A spindle motor hangs in a housing, and this part carries it and lets the belt be tightened. Origin: the housing's middle, at the top of its bosses; +y points to the spindle, 50 mm away.

- Motor: 27.7 mm across, 46 mm long, axis at (0, -0.2). Its face has a 10 x 3 mm boss and M2.5 threads at x = ±8.5. A fan blows warm air out of the face, 11 mm from the axis.
- Bosses for 2.9 mm screws at (-14.3, -14.3) and (17.5, 17.5).
- An M3 x 12 tensioning screw lies along y at x = 18.5, 24 mm down. Its tip pushes on a housing wall at y = -7.5.
- The 3 mm motor lead comes up at the front right and needs relief from pulls.
- Cover walls at x = ±23 and y = -23, front left corner rounded 16 mm; pinion from 4 mm up.

The motor must move about 0.5 mm each way. Stall adds 9 N of belt pull. 500 a year.

Warm air and a motor that can stall call for a plastic that keeps its shape and resists fire. I mould the lid in glass-filled, flame-retardant nylon, 3 mm thick, level with the motor's boss and below the pinion.

The lid swings. It has a round hole at the front boss and a slot 6.4 mm long at the rear one, set square to the line between them. The motor is less than half as far from the pivot as the slot, which gives about 0.5 mm toward and away from the spindle. At 42.8 mm square it has 1.6 mm to the walls for that. Only the leg stands out further, to 0.75 mm from the right wall, which is enough because it swings along that wall.

A leg reaches 29 mm down beside the motor. It is drilled for a threaded insert at 24 mm, where the screw pushes it away from the spindle. A second hole, 10 mm down, takes a cable tie for the lead, which leaves through a notch in the front edge.

Twelve holes round the motor's axis let its air out, and a ring recess underneath, 1.2 mm deep, leads it to them.

CAD program (FreeCAD, mm):

```python
"""Motor lid. It swings about the front screw when the tensioning screw pushes its leg; the rear screw locks it."""

import math

import FreeCAD as App
import Part
from FreeCAD import Vector

MODULE = 50
HALF = MODULE / 2
MOULD_R = 0.5
HEAD_L = 48
CENTRES = 50.2
MOTOR_BOSS = 10
MOTOR_SCREWS = 17
SHELL_DRAFT = 0.6
ROUND_R = 18
LID_BOSSES = ((-14.3, -14.3), (17.5, 17.5))
LID, LID_T, LID_VENT_R, LID_VENT_D, LID_SLOT = 42.8, 3, 12, 2.4, 6.4  # the slot moves the motor by 0.55 each way
LID_HOLES = ((19, 11), (-18.5, 8))
AIRWAY_IN, AIRWAY_OUT, AIRWAY_H = 10.4, 16.5, 1.2  # a ring under the lid leads the air round the motor's face to the vents
LEAD_WAY = (-6, 13.8, -14.2)  # left, right and back of the lid's notch
LEG_X = 18.5
LEG_Y = -14
LEG_W = 7.5
LEG_T = 4.4
LEG_L = 29
INSERT_D = 4
TIE_DROP = 10
TIE_HOLE = 3


def rounded_corner_outline(left, right, front, back, big, small):
    """A rectangle whose front left corner is the large round."""
    corners = (
        (left + big, front + big, big, 180),
        (right - small, front + small, small, 270),
        (right - small, back - small, small, 0),
        (left + small, back - small, small, 90),
    )
    arcs = [
        Part.Arc(Part.Circle(Vector(x, y, 0), Vector(0, 0, 1), r), math.radians(a), math.radians(a + 90))
        for x, y, r, a in corners
    ]
    edges = []
    for i, arc in enumerate(arcs):
        edges.append(Part.LineSegment(arcs[i - 1].EndPoint, arc.StartPoint).toShape())
        edges.append(arc.toShape())
    return Part.Wire(edges)


def leg_outline(inset):
    """The leg's section, drawn in by the inset."""
    w, t, r = LEG_W / 2 - inset, LEG_T / 2 - inset, 0.8 - inset
    return rounded_corner_outline(LEG_X - w, LEG_X + w, LEG_Y - t, LEG_Y + t, r, r)


def plate(outline):
    return Part.Face(outline).extrude(Vector(0, 0, LID_T))


def hole(x, y, r):
    return Part.makeCylinder(r, LID_T, Vector(x, y, 0))


MOTOR_OFF = MODULE - CENTRES  # the motor's axis, from the housing's middle

lid = plate(rounded_corner_outline(-LID / 2, LID / 2, -LID / 2, LID / 2, ROUND_R - HALF + LID / 2, 2))
lid = lid.fuse(plate(leg_outline(0))).removeSplitter()
lid = lid.cut(plate(rounded_corner_outline(LEAD_WAY[0], LEAD_WAY[1], LEAD_WAY[2] - HALF, LEAD_WAY[2], 1, 1)))

slot_r = 3.1 / 2
slot_x = LID_SLOT / 2 - slot_r
slot = plate(Part.Wire([
    Part.LineSegment(Vector(-slot_x, -slot_r, 0), Vector(slot_x, -slot_r, 0)).toShape(),
    Part.Arc(Vector(slot_x, -slot_r, 0), Vector(slot_x + slot_r, 0, 0), Vector(slot_x, slot_r, 0)).toShape(),
    Part.LineSegment(Vector(slot_x, slot_r, 0), Vector(-slot_x, slot_r, 0)).toShape(),
    Part.Arc(Vector(-slot_x, slot_r, 0), Vector(-slot_x - slot_r, 0, 0), Vector(-slot_x, -slot_r, 0)).toShape(),
]))
slot.Placement = App.Placement(Vector(*LID_BOSSES[1], 0), App.Rotation(Vector(0, 0, 1), -45))

holes = [hole(*LID_BOSSES[0], 1.55), slot]
holes += [hole(x, y, LID_VENT_D / 2) for x, y in LID_HOLES]
holes.append(hole(0, MOTOR_OFF, MOTOR_BOSS / 2 + 0.05))
holes += [hole(x, MOTOR_OFF, 1.45) for x in (-MOTOR_SCREWS / 2, MOTOR_SCREWS / 2)]
for i in range(12):
    a = math.radians(15 + 30 * i)
    holes.append(hole(LID_VENT_R * math.cos(a), MOTOR_OFF + LID_VENT_R * math.sin(a), LID_VENT_D / 2))
lid = lid.cut(holes)

motor_axis = Vector(0, MOTOR_OFF, 0)
airway = Part.makeCylinder(AIRWAY_OUT, AIRWAY_H, motor_axis).cut(Part.makeCylinder(AIRWAY_IN, AIRWAY_H, motor_axis))
airway = airway.makeFillet(MOULD_R, [e for e in airway.Edges if e.CenterOfMass.z > 0.9 * AIRWAY_H])
lid = lid.cut(airway)

leg_end = leg_outline(LEG_L * math.tan(math.radians(SHELL_DRAFT)))
leg_end.translate(Vector(0, 0, -LEG_L))
leg = Part.makeLoft([leg_end, leg_outline(0)], True, True)
lid = lid.fuse(leg).removeSplitter()

along_y = Vector(0, 1, 0)
lid = lid.cut([
    # for the tensioning screw's insert
    Part.makeCylinder(INSERT_D / 2, 2 * LEG_T, Vector(LEG_X, LEG_Y - LEG_T, -HEAD_L / 2), along_y),
    Part.makeCylinder(TIE_HOLE / 2, 2 * LEG_T, Vector(LEG_X, LEG_Y - LEG_T, -TIE_DROP), along_y),
])

result = lid
Part.show(result)
```
